- Closes a service opening in the back of a pallet truck's sensor head, through which a fitter reaches cables and plugs.
- Datum: centre of the opening.
- Opening: 80 wide, 50 high, corners rounded to 8 mm, in 3 mm steel sheet.
- The sheet around it is 120 mm wide in all, centred on the opening.
- M3 threads in that sheet, 47 mm to each side on the horizontal centreline.
- No load but handling; indoor dust.
- Opened a few times in the truck's life, with a hand tool.
- 400 a year.

Nothing loads this lid, so it can be a flat plate of 2 mm DC01: stiff enough to lie flat between two screws, and without a bend. Laser cutting gives outline and holes together.

It measures 108 x 70 mm. That laps the opening by 14 mm at each side and 10 mm above and below, and stays 6 mm inside the edges of the sheet behind it. The screws sit in the middle of the side laps. Their holes are 3.4 mm, which gives M3 some play.

The shape is the same either way up and either way round, so it can't be fitted wrongly. Corners of 6 mm radius and tumbled edges suit a part that is handled. It has no thread or fit, and is powder coated without masking.

The model, in FreeCAD:

```python
"""Hatch."""

import FreeCAD as App
import Part
from FreeCAD import Vector

CLEAR = {3: 3.4, 4: 4.5, 5: 5.5, 6: 6.6, 8: 9, 10: 11}  # clearance holes
HATCH_SIZE = (108, 70)
HATCH_T = 2
HATCH_SCREW = 47


def holes(diameter, *points):
    return [Part.makeCylinder(diameter / 2, HATCH_T, Vector(x, y, 0)) for x, y in points]


SIDES = (-1, 1)  # left and right as seen from the front
size = HATCH_SIZE
screw = HATCH_SCREW

plate = Part.makeBox(size[0], size[1], HATCH_T, Vector(-size[0] / 2, -size[1] / 2, 0))
corners = [
    e
    for e in plate.Edges
    if abs(e.Vertexes[0].Z - e.Vertexes[1].Z) > HATCH_T / 2
]
plate = plate.makeFillet(6, corners)
hatch = plate.cut(holes(CLEAR[3], *[(s * screw, 0) for s in SIDES]))

result = hatch
Part.show(result)
```
